The handle of a small gas valve must stop after exactly a quarter turn, both ways. This part gives the stops and covers the stem below the handle.

- Datum: the housing shoulder on which the part rests, 17 across.
- A fixed post, 14.94 in diameter, rises 9 above the shoulder.
- The stem above it is 7.94 in diameter. A 3 mm cross pin sticks out on one side, to 5.8 from the axis, with its centre at 12.
- The stem turns 90 degrees clockwise to shut and sinks 0.44 as it does so.
- The handle's underside is at 18.8 when open.
- Where the thread leaves the handle is known only on assembly. The stops must then be set so that the open handle lies along the gas line.
- A hand may push on against a stop with 1 N m.
- Room: 30 across. Indoor air, gloved hands.
- Yearly need: 1,000.

The stops have to be set by angle, so the part turns freely on the post until an M4 x 5 set screw locks it. The screw sits fully inside the 5.75 mm wall.

It is a turned piece of aluminium 6061-T6, anodised, 26.5 across and 18 high. That leaves 0.36 under the handle at its lowest. The lower bore is 15 for the post, the upper 8.5 for the stem.

Between them a pocket is milled as a 90 degree sector, widened by the pin's radius of 1.5, so the pin's flank meets a flat wall at each end. Its outer radius of 7.4 clears the pin's tip by 1.4. At 1 N m the pin presses with about 200 N on 1.8 mm of its length. A round pin touches a flat wall along a line, so it beds into the aluminium by a few micrometres, which does the stop no harm.

The part in OpenSCAD (millimetres):

```openscad
// Collar. Its arc stops the stem's pin both ways; it is turned on the post until the open handle lies along the gas line, and locked there.
// Heights count from 16.5 below the shoulder on which it rests, so the shoulder is at z = 16.5.

$fn = 96;

EDGE = 0.3;
PIN_D = 3;
COLLAR_D = 26.5;
COLLAR_Z = 16.5;
COLLAR_TOP = 34.5;
TURN = 90;
STEM_D = 8;
POST_D = 15;
POST_TOP = 25.5;
ARC_R = 5.9;
ARC_TOP = 31;
COLLAR_SCREW_Z = 21;
GRUB = 4;
eps = 0.01;

// The turned body, with its outer corners chamfered.
module body() {
    r = COLLAR_D / 2;
    post_r = POST_D / 2;
    stem_r = (STEM_D + 0.5) / 2;
    shoulder = POST_TOP + 0.5;

    rotate_extrude()
        polygon([
            [post_r + EDGE, COLLAR_Z],
            [r - EDGE, COLLAR_Z],
            [r, COLLAR_Z + EDGE],
            [r, COLLAR_TOP - EDGE],
            [r - EDGE, COLLAR_TOP],
            [stem_r, COLLAR_TOP],
            [stem_r, shoulder],
            [post_r, shoulder],
            [post_r, COLLAR_Z + EDGE]
        ]);
}

// The room in which the stem's pin turns.
module arc() {
    translate([0, 0, POST_TOP])
        linear_extrude(ARC_TOP - POST_TOP)
            offset(r = PIN_D / 2)
                polygon(concat(
                    [[0, 0]],
                    [for (i = [0 : 24]) let (a = -TURN + i * TURN / 24) ARC_R * [cos(a), sin(a)]]
                ));
}

// The grub screw's hole, from the back into the post's bore.
module screw_hole() {
    depth = (COLLAR_D - POST_D) / 2 + 1.5;

    translate([0, COLLAR_D / 2 + eps, COLLAR_SCREW_Z])
        rotate([90, 0, 0])
            cylinder(d = GRUB, h = depth + eps);
}

difference() {
    body();
    arc();
    screw_hole();
}
```
